An optical read head rides under a stage's table and reads a steel scale on the inner face of the bridge's rear beam. Design its carrier.

Take the table's flat underside as z 0 and the beam's inner face as y 0, measured toward the middle of the bridge. The scale's centre line is at z -17. The head is 36 mm long, 17 mm deep and 16 mm high. It must sit centred on the scale, with its front 1 mm from the beam. It has two M3 threads from top to bottom, 28 mm apart, on its middle line at y 9.5.

The motor's hanger starts at y 45. Once the table is on, the head can only be reached from above, through the table, and its gap to the scale must still be adjustable.

The load is small: the motor's peak of 298 N gives the empty carriage, about 14 kg, 21 m/s², and 18 g at 21 m/s² is 0.38 N. But position has to repeat within ±0.2 µm, so nothing may work loose or swing. One per stage, 40 a year.

With so little load, position and adjustment decide the shape. A solid block, 40 × 33 mm, lies flat against the table. It is 9 mm thick, because the scale is 17 mm down and half the head's height is 8 mm. A short, thick block like this has no slender arm that could swing.

The head hangs from two M3 screws, put in from the top before the block goes on. Their heads are sunk 3.5 mm, so they stay clear of the table.

Two M5 threads, 25 mm apart at y 29, take screws that come down through the table. Eased from above, these let the block slide by their play in 5.5 mm clearance holes, 0.25 mm each way, to set the gap. The block's edge stays 3 mm from the beam.

It is milled from 6061-T6 and hard anodised.

The model, in FreeCAD:

```python
"""Saddle. Hangs under the table's flat underside, z = 0, and carries the read head. Here y runs from the middle of the bridge toward the beam, whose inner face is at y = 83. The play of the two M5 screws sets the head's gap."""

import FreeCAD as App
import Part
from FreeCAD import Vector

DOWN = Vector(0, 0, -1)
BOTH = (-1, 1)
CLEARANCE = {3: 3.4, 4: 4.5, 5: 5.5, 6: 6.6, 10: 11}
COUNTERBORE = {3: 6, 4: 7.5, 5: 9.5, 6: 11, 10: 18}
BRIDGE_SCALE_H = 86
HEAD_W = 17
HEAD_T = 16
HEAD_GAP = 1
HEAD_SCREW = 14
BRIDGE_W = 196
BEAM_T = 15
TABLE_H = 128
TABLE_T = 23
TABLE_LOW_H = TABLE_H - TABLE_T
LAND_T = 2
HANGER_H = TABLE_LOW_H - LAND_T
SADDLE_SCREW_X, SADDLE_THREAD_Y = 12.5, 54
SADDLE_W, SADDLE_ENDS, SADDLE_T, SADDLE_SCREW_SUNK = 40, (47, 80), HANGER_H - BRIDGE_SCALE_H - HEAD_T / 2, 3.5


def drilled(shape, mouths, way, d, depth):
    for mouth in mouths:
        shape = shape.cut(Part.makeCylinder(d / 2, depth, mouth, way))
    return shape


def counterbored(shape, mouths, way, size, sunk, through):
    shape = drilled(shape, mouths, way, COUNTERBORE[size], sunk)
    return drilled(shape, mouths, way, CLEARANCE[size], through)


SADDLE_HOLES = [(i * SADDLE_SCREW_X, SADDLE_THREAD_Y) for i in BOTH]
CARRIAGE_HEAD_Y = BRIDGE_W / 2 - BEAM_T - HEAD_GAP - HEAD_W / 2

saddle = Part.makeBox(SADDLE_W, SADDLE_ENDS[1] - SADDLE_ENDS[0], SADDLE_T, Vector(-SADDLE_W / 2, SADDLE_ENDS[0], -SADDLE_T))
saddle = counterbored(saddle, [Vector(i * HEAD_SCREW, CARRIAGE_HEAD_Y, 0) for i in BOTH], DOWN, 3, SADDLE_SCREW_SUNK, SADDLE_T)
saddle = drilled(saddle, [Vector(x, y, 0) for x, y in SADDLE_HOLES], DOWN, 5, SADDLE_T)

result = saddle
Part.show(result)
```
